A sputter gun hangs on a tube through a vacuum chamber's lid. This part closes the tube's upper end, in air.

Datum: the tube's end; heights are upward.

- Tube: 19.05 mm outside, stainless. The part must grip it, come off for service, and carry the cathode's return current from it.
- A plastic water manifold, 19 mm in diameter, stands on the tube up to 21.5 mm. It must be held down against 20 N of water pressure and screened all round.
- Two water elbows with 10 mm bodies screw into the manifold at 15 mm, on opposite sides.
- A coaxial jack with an M8 × 0.75 stud, 9 mm long, must seat at 29 mm. The manifold's top has a recess for the stud's end, 8.2 mm wide and 1.5 mm deep.
- Pushed fully in, the gun must stop when a 36 mm clamp collar round the tube reaches 13 mm below the datum. Load about 60 N.
- 120 a year.

One turned piece of 304 does the holding, screening and conducting. A plastic cap would need a separate screen and a return wire.

A single 19.1 mm bore takes both the tube and the manifold, so they line up. It ends at 21.5 mm, where the shoulder presses the manifold down. The 7.5 mm of metal above is tapped for the jack, whose body is thereby joined to the tube.

The cap reaches 13 mm down over the tube, and its lower face is the stop on the collar. Here it has a flange of 36 mm, 10 mm high. The wall above is only 4 mm, but the flange gives two M4 × 8 set screws their full length of thread and hides them. They stand 90° apart and push the tube against the far side of the bore, which makes a firm contact.

Two cross holes of 12.2 mm let the elbows through with about 1 mm to spare all round, so that their bodies can turn.

The model, in FreeCAD:

```python
"""Gun cap. The tube's end, the datum, is at z = 365; z is upward."""

import math

import FreeCAD as App
import Part
from FreeCAD import Vector

CAP_D, CAP_LOW, CAP_TOP, CAP_FLANGE_D, CAP_FLANGE_T, WATER_PORT = 27, 352, 394, 36, 10, 380
CAP_SCREW_Z = CAP_LOW + CAP_FLANGE_T / 2
MANIFOLD_D = 19
MANIFOLD_TOP = 386.5


def rod(d, z0, z1):
    return Part.makeCylinder(d / 2, z1 - z0, Vector(0, 0, z0))


def cross_hole(d, z, r0, r1, angle=0):
    a = math.radians(angle)
    way = Vector(math.cos(a), math.sin(a), 0)
    return Part.makeCylinder(d / 2, r1 - r0, way * r0 + Vector(0, 0, z), way)


def rim(part, z):
    """All edges centred at that height: on a solid rod, the rim of its end."""
    return [e for e in part.Edges if abs(e.CenterOfMass.z - z) < 0.01]


WATER_AZ = (0, 180)
CAP_SCREW_AZ = (45, 135)

flange = rod(CAP_FLANGE_D, CAP_LOW, CAP_LOW + CAP_FLANGE_T)
flange = flange.makeChamfer(0.5, rim(flange, CAP_LOW) + rim(flange, CAP_LOW + CAP_FLANGE_T))
cap = rod(CAP_D, CAP_LOW, CAP_TOP)
cap = cap.makeChamfer(0.8, rim(cap, CAP_TOP))
part = flange.fuse(cap).removeSplitter()

part = part.cut(rod(MANIFOLD_D + 0.1, CAP_LOW, MANIFOLD_TOP))
part = part.cut(rod(8, MANIFOLD_TOP, CAP_TOP))
for az in WATER_AZ:
    part = part.cut(cross_hole(12.2, WATER_PORT, 0, CAP_D, az))
for az in CAP_SCREW_AZ:
    part = part.cut(cross_hole(4, CAP_SCREW_Z, 0, CAP_FLANGE_D, az))

result = part.removeSplitter()
Part.show(result)
```
